This conductor carries 820 A to the moving contact of a vacuum bottle and slides 2.5 mm. Heights start at its outer end face, where an M8 bolt, entering 16 mm and tightened to 8 Nm, clamps a flat connector with an 8.4 mm hole. With the contacts closed, a guide of 20.2 mm bore surrounds it from 14 to 47.5 mm, bearing on the first and last 3 mm. Two opposed keys in the guide, 3.8 mm wide, reach in to 8.8 mm radius between 14 and 34 mm and must limit twist to 1 degree. After 2.5 mm outward travel a shoulder must meet the guide's inner end. A bellows end of 26 mm bore sits at 50 to 52 mm, then a 0.5 mm sheet shield with a 26 mm hole. The contact's back, with a pocket 10 mm wide and 1 mm deep, lies at 61 mm. Joints are furnace-brazed; 12,000 a year.

Oxygen-free copper suits both vacuum and current. The stem is headed cold, then turned, tapped and milled.

The 20 mm shank ends at 50 mm in a 25.8 mm neck. The neck's underside is the travel stop, and its 2.5 mm length takes the bellows and the shield. A 29 mm head backs the shield, and a 9.8 mm pip centres the contact.

Two keyways, 4 mm wide and 1.4 mm deep, hold full depth to 37 mm. The keys reach 36.5 mm at full travel. A 20 mm cutter runs the keyways out by about 42 mm, short of the guide's inner bearing. With 0.1 mm a side at 10 mm radius the twist is about 0.6 degrees; the flanks are held to 0.02 mm.

Flats 18 mm across, ending before the guide, take a spanner, so the bolt's torque stays off the keys. The thread is 19 mm deep and blind. The end is 17 mm across and is silvered where the connector bears.

The model, in build123d:

```python
"""Moving stem. The silvered face that takes the connector is z = 0."""

from math import radians, tan
from build123d import *

BRAZE_GAP = 0.2  # on the diameter
CUP_H = 33.5
RING_H = 12
END_H = 12
STEM_D = 20
EDGE = 0.3  # lead-in chamfers
TIP_D, TIP_L, MOVING_OUT = 17, 5, 12
FIXED_HEAD_L = 22
MOVING_HEAD_D = 29
CONTACT_H = 4
PIP_D, PIP_H = 10, 1  # centres the contact
KEYWAY_W, KEYWAY_DEPTH, KEYWAY_END, KEYWAY_R = 4, 1.4, 37, 10  # two, opposite each other
FLATS_AF, FLATS_L, FLATS_R = 18, 6, 4.5  # for an ISO 691 spanner
TAP_DRILL, TAP_L, TAP_DRILL_L, DRILL_POINT = 6.8, 19, 23, 140  # ISO metric M8
BELLOWS_BORE = 26
BELLOWS_L = 28
CUFF_L = 2  # each plain end of the bellows is brazed round a neck, on the end ring and on the stem
NECK_D = BELLOWS_BORE - BRAZE_GAP
SHIELD_T = 0.5
BOLT_D = 8
Z_STEM = 58.4
Z_BOTTLE = Z_STEM + MOVING_OUT
Z_RING = Z_BOTTLE + CUP_H
Z_TOP = Z_RING + RING_H + CUP_H
Z_CONTACT = Z_TOP - FIXED_HEAD_L - CONTACT_H
Z_BELLOWS = Z_BOTTLE + END_H
Z_NECK = Z_BELLOWS + BELLOWS_L - CUFF_L
Z_HEAD = Z_BELLOWS + BELLOWS_L + SHIELD_T
MOVING_SHANK_L, MOVING_HEAD_Z = Z_NECK - Z_STEM, Z_HEAD - Z_STEM
MOVING_L = Z_CONTACT - CONTACT_H - Z_STEM
UP = (Align.CENTER, Align.CENTER, Align.MIN)
DOWN = (Align.CENTER, Align.CENTER, Align.MAX)


def turned(outline, radii=()):
    """Revolves an (r, z) outline about z; radii lists (corner, radius)."""
    with BuildPart() as body:
        with BuildSketch(Plane.XZ) as section:
            Polygon(*outline, align=None)
            for corner, radius in radii:
                fillet(section.vertices().sort_by_distance(outline[corner])[0], radius)
        revolve(axis=Axis.Z)
    return body.part


def tapped_hole(d, length, drill, drill_l):
    """The room of a blind tapped hole, from z = 0 upward."""
    point = drill / 2 / tan(radians(DRILL_POINT / 2))
    return turned([(0, 0), (d / 2, 0), (d / 2, length), (drill / 2, length), (drill / 2, drill_l), (0, drill_l + point)])


with BuildPart() as stem:
    Cylinder(TIP_D / 2, TIP_L, align=UP)
    with Locations((0, 0, MOVING_L)):
        for d, start in ((STEM_D, TIP_L), (NECK_D, MOVING_SHANK_L), (MOVING_HEAD_D, MOVING_HEAD_Z)):
            Cylinder(d / 2, MOVING_L - start, align=DOWN)
        Cylinder((PIP_D - BRAZE_GAP) / 2, PIP_H, align=UP)
    tip, step, neck, *_, pip = stem.edges().filter_by(GeomType.CIRCLE).group_by(Axis.Z)
    chamfer([level.sort_by(SortBy.RADIUS)[-1] for level in (tip, step, neck, pip)], EDGE)
    add(tapped_hole(BOLT_D, TAP_L, TAP_DRILL, TAP_DRILL_L), mode=Mode.SUBTRACT)
    with BuildSketch(Plane.XZ):  # keyways
        with GridLocations(STEM_D - 2 * KEYWAY_DEPTH + 2 * KEYWAY_R, 0, 2, 1):
            SlotCenterToCenter(2 * KEYWAY_END, 2 * KEYWAY_R, rotation=90)
    extrude(amount=KEYWAY_W / 2, both=True, mode=Mode.SUBTRACT)
    with BuildSketch(Plane.XZ):  # spanner flats
        with GridLocations(FLATS_AF + 2 * FLATS_R, 0, 2, 1):
            SlotCenterToCenter(2 * (TIP_L + FLATS_L), 2 * FLATS_R, rotation=90)
    extrude(amount=STEM_D / 2, both=True, mode=Mode.SUBTRACT)

result = stem.part
```
